Four of these carry a crawling toy: two on a trailing axle and two on the tips of its cranked arms.

- Datum: the end of a 2.0 mm steel shaft. At least 11 mm of straight shaft lies inboard of it. The shaft is smooth there.
- The wheel's outer face lies 0.8 mm outboard of the datum and covers the shaft's end.
- A separate rubber tyre is 3 mm wide. Its bore is 22.4 mm across at the edges and 23.2 mm in the middle, and it needs 0.3 mm of stretch a side. It must stay centred.
- Load: 0.5 N of weight, and up to 7 mN m where the tyre scrubs on the floor. The wheel must not slip on its shaft.
- Pushed on by a child.
- 400,000 a year.

The tyre settles the rim: 23 mm across at the edges and 0.4 mm higher a side in the middle. This crown keeps the tyre centred without flanges, and it also gives the mould its parting line, as the rim falls away to both sides.

PP is light and gives as it is pushed over a shaft. Behind a closed outer face, a 1.4 mm web joins the rim to a hub 4.6 mm across, which reaches 5 mm inboard of that face.

The bore is 4.2 mm deep. It starts with a lead-in and a 2.05 mm guide, then grips on its last 2 mm, at 1.92 mm. On the smooth shaft this squeeze alone has to hold the 7 mN m, which is 7 N at the shaft's surface. A floor 0.8 mm thick stops the shaft. The 1 mm hole through it lets the air out, and the ring gate sits over that hole. Three low pads on the web take the ejector pins.

The model, in FreeCAD:

```python
"""Small wheel."""

import math
import FreeCAD as App
import Part
from FreeCAD import Vector

PRESS_BORE, GUIDE_BORE = 1.92, 2.05  # a hub slides on over its guide and is tight only on a short land at its end
GRIP = 2
LEAD_IN = 0.3
DRAFT = 1
SLOPE = math.tan(math.radians(DRAFT))
ROOT_R = 0.4  # where a hub meets its wheel
ROLLER_D, ROLLER_T, ROLLER_CROWN, ROLLER_HUB, ROLLER_HUB_L, ROLLER_FLOOR = 23, 3, 0.4, 4.6, 5, 0.8
ROLLER_VENT = 1


def half_section(*points):
    """The (radius, z) outline of a round feature."""
    corners = [Vector(r, 0, z) for r, z in points]
    return Part.Face(Part.makePolygon(corners + corners[:1]))


def wheel_hub(d, root, tip):
    """The section of a drafted hub with a round root."""
    side = math.copysign(1, tip - root)
    foot, flank = Vector(d / 2 + ROOT_R, 0, root), Vector(d / 2, 0, root + side * ROOT_R)
    bend = ROOT_R * (1 - math.sqrt(0.5))
    middle = Vector(d / 2 + bend, 0, root + side * bend)
    outline = Part.makePolygon([
        foot,
        Vector(0, 0, root),
        Vector(0, 0, tip),
        Vector(d / 2 - abs(tip - root) * SLOPE, 0, tip),
        flank,
    ])
    arc = Part.Arc(flank, middle, foot).toShape()
    return Part.Face(Part.Wire(outline.Edges + [arc]))


def press_bore(mouth, end, grip=GRIP):
    """The section of a bore for a pushed-in shaft: lead-in, guide, and the land that grips."""
    inward = math.copysign(1, end - mouth)
    land, guide, tight = end - inward * grip, GUIDE_BORE / 2, PRESS_BORE / 2
    return half_section((0, mouth), (guide + 0.2, mouth), (guide, mouth + inward * LEAD_IN), (guide, land - inward * LEAD_IN), (tight, land), (tight, end), (0, end))


def rim_line():
    """The crowned rim, on which the tyre centres itself; the wheel's outer face lies on z = 0."""
    return (ROLLER_D / 2, 0), (ROLLER_D / 2 + ROLLER_CROWN, -ROLLER_T / 2), (ROLLER_D / 2, -ROLLER_T)


def revolve(section):
    """A full turn of a section about the z axis."""
    return section.revolve(Vector(0, 0, 0), Vector(0, 0, 1), 360)


web, rim = 1.4, 1.2
wheel = revolve(half_section((0, 0), *rim_line(), (ROLLER_D / 2 - rim + 0.1, -ROLLER_T), (ROLLER_D / 2 - rim, -web), (0, -web)))
hub = revolve(wheel_hub(ROLLER_HUB, -web, -ROLLER_HUB_L))
pads = []
for i in range(3):
    angle = math.radians(120 * i)
    pads.append(Part.makeCylinder(1.4, 0.3, Vector(6 * math.cos(angle), 6 * math.sin(angle), -web - 0.3)))  # ejector pads
wheel = wheel.multiFuse([hub] + pads).removeSplitter()
wheel = wheel.cut(revolve(press_bore(-ROLLER_HUB_L, -ROLLER_FLOOR)))
wheel = wheel.cut(Part.makeCylinder(ROLLER_VENT / 2, 2 * ROLLER_HUB_L, Vector(0, 0, -ROLLER_HUB_L)))

result = wheel.removeSplitter()
Part.show(result)
```
